On top of a laboratory furnace, a short round spigot takes the user's extraction sleeve. This part carries the spigot on the furnace's top cover. The datum is the spigot's axis on the cover's upper face.

- Spigot: stainless tube, 25 mm outside, upright, joined to this part for good. Its lower end is level with the datum face.
- Cover: painted steel with a 32 mm hole on the axis, which this part must close down to the spigot. The cover's rear edge runs 29 mm behind the axis, and this part must stay inside it.
- Fixing points: three 3.2 mm pilot holes for 4.2 mm tapping screws, equally spaced on a 23 mm radius. The heads are 8 mm across.
- Sleeve: slides down over the spigot and must clear the screw heads.
- Load: sleeves are pulled off by hand; allow 100 N straight up.
- Surroundings: hot fumes from burnt plastics, and wiping with ethanol. The part is in plain view.
- Output: 3,600 furnaces a year, with one of these on each.

A flat ring is enough to join a tube to a cover. It is laser-cut from 1.5 mm stainless 304, which welds to the spigot and stands fumes and ethanol without a coating. Tumbling removes the burrs, and polishing suits a part in plain view.

The bore is 25.3 mm, so the 25 mm spigot drops in with 0.15 mm a side for welding. The ring is 56 mm across and covers the 32 mm opening by 12 mm all round. The cover's rear edge sets this size: the ring ends 1 mm inside it, where a 62 mm ring would jut 2 mm past, in plain view and where a wiping cloth can catch.

Three 5 mm holes on the 23 mm radius give the screws some play. Outside them 2.5 mm of metal remains. The heads come no nearer to the axis than 19 mm, which leaves 6.5 mm round the spigot for the sleeve's wall.

A 100 N pull puts 33 N on each screw, 10.4 mm out from the bore's edge. Each third of that edge is 26.5 mm long, so the bending stress is 33 × 10.4 × 6 / (26.5 × 1.5²) = 35 MPa. Stainless 304 yields at about 200 MPa.

The model, in FreeCAD:

```python
"""Exhaust flange."""

import math

import FreeCAD as App
import Part
from FreeCAD import Vector

SHEET = 1.5
CLEAR = 5
STUB_D = 25
EXHAUST_D = 56  # ends 1 mm inside the cover's rear edge
EXHAUST_SCREWS = [
    Vector(23 * math.cos(math.radians(a)), 23 * math.sin(math.radians(a)), 0)
    for a in (30, 150, 270)
]


def rod(d, start, end, place=Vector(0, 0, 0)):
    """A round feature along z."""
    return Part.makeCylinder(d / 2, end - start, place + Vector(0, 0, start))


def holes(shape, places, d, reach=4 * SHEET):
    """Holes through the wall at each place."""
    return shape.cut([rod(d, -reach, reach, place) for place in places])


def make_tube(d, bore, length):
    return rod(d, 0, length).cut(rod(bore, -1, length + 1))


flange = make_tube(EXHAUST_D, STUB_D + 0.3, SHEET)
flange = holes(flange, EXHAUST_SCREWS, CLEAR)

result = flange
Part.show(result)
```
